Up to three cables, 5 mm thick, run along the outside of a robot's forearm. Design the clip that keeps them there. Each forearm has two, so 600 a year.

The arm is a round aluminium tube, 36 mm across, which may not be drilled. The clip is to be held by a standard worm-drive hose clamp with a band 9 mm wide and 0.7 mm thick. Cables should lie side by side in a flat row, 9 mm apart, with the middle one's centre 26 mm from the tube's axis.

The middle cable must be gripped so that a tug doesn't reach its plug, and released by hand with an M4 x 8 thumb screw, whose nylon tip spares the sheath. The outer two only need guiding. Expect sun, rain, frost and the odd snag on a door frame.

The band has to cross under the cables, through a curved tunnel. In a mould that tunnel, the cable holes and the screw hole would need cores from three directions, which 600 a year hardly repay. Laser-sintered PA12 makes the shape in one piece, and it is tough enough for snags.

The foot is hollowed to the tube's 36 mm and reaches a little down its sides, so the clip can't rock. The tunnel is 10 mm wide and 1.2 mm high, which lets the 9 x 0.7 mm band through. It passes over a 2 mm saddle, so the band presses the clip onto the tube.

Three 6.2 mm holes guide the cables over the clip's 22 mm length. From the top, a hole with a 5 mm seat for an M4 insert leads to the middle one. The thumb screw turns in metal there, as a printed thread would wear. The insert must be a slim knurled one, 5 mm across and 4 mm long: common heat-set M4 inserts want a hole of about 5.6 mm. The 5 mm seat doesn't squeeze it, and the tightened screw pushes it up and out, so it is glued in with epoxy.

The model, in CadQuery:

```python
"""Link 2 clip; link 2 is the forearm's tube. The tube's axis is z, and y points from it to the cables."""

import math
import cadquery as cq

CLEAR = {2: 2.4, 2.5: 2.9, 3: 3.4, 4: 4.5, 5: 5.5}
CLIP_HOLES = (-9, 0, 9)
CLIP_SADDLE = 6  # half its width


def polar(r, degrees):
    return r * math.cos(math.radians(degrees)), r * math.sin(math.radians(degrees))


def tight_band(*circles):
    """The outline of a band drawn tight round circles (x, y, r), listed anticlockwise."""
    ways = [math.degrees(math.atan2(b[1] - a[1], b[0] - a[0]) - math.acos((a[2] - b[2]) / math.dist(a[:2], b[:2])))
            for a, b in zip(circles, circles[1:] + circles[:1])]

    def on(c, way):
        x, y = polar(c[2], way)
        return c[0] + x, c[1] + y

    band = cq.Workplane("XY").moveTo(*on(circles[0], ways[-1]))
    for k, here in enumerate(circles):
        sweep = (ways[k] - ways[k - 1]) % 360
        if k:
            band = band.lineTo(*on(here, ways[k - 1]))
        band = band.threePointArc(on(here, ways[k - 1] + sweep / 2), on(here, ways[k]))
    return band.close()


def band_loop(tube, extra):
    return tight_band((0, 0, tube / 2 + extra), (0, 7, tube / 2 - 5 + extra))


def clip_top(tube):
    return tube / 2 + 16


tube = 36  # the forearm's diameter

r = tube / 2
body = tight_band((-15, r - 5, 1), (15, r - 5, 1), (8, r + 8, 8), (-8, r + 8, 8)).extrude(11, both=True)
body = body.cut(cq.Workplane("XY").circle(r).extrude(11, both=True))

saddle = band_loop(tube, 0).extrude(5, both=True).intersect(
    cq.Workplane("XY").box(2 * CLIP_SADDLE, tube, 10, centered=(True, False, True))
)
tunnel = band_loop(tube, 1.2).extrude(5, both=True).cut(saddle)
body = body.cut(tunnel)

body = body.cut(
    cq.Workplane("XY").pushPoints([(x, r + 8) for x in CLIP_HOLES]).circle(6.2 / 2).extrude(11, both=True)
)

result = (
    body.faces(">Y")
    .workplane(origin=(0, clip_top(tube), 0))
    .cboreHole(CLEAR[4], 5, 4, depth=7)
)
```
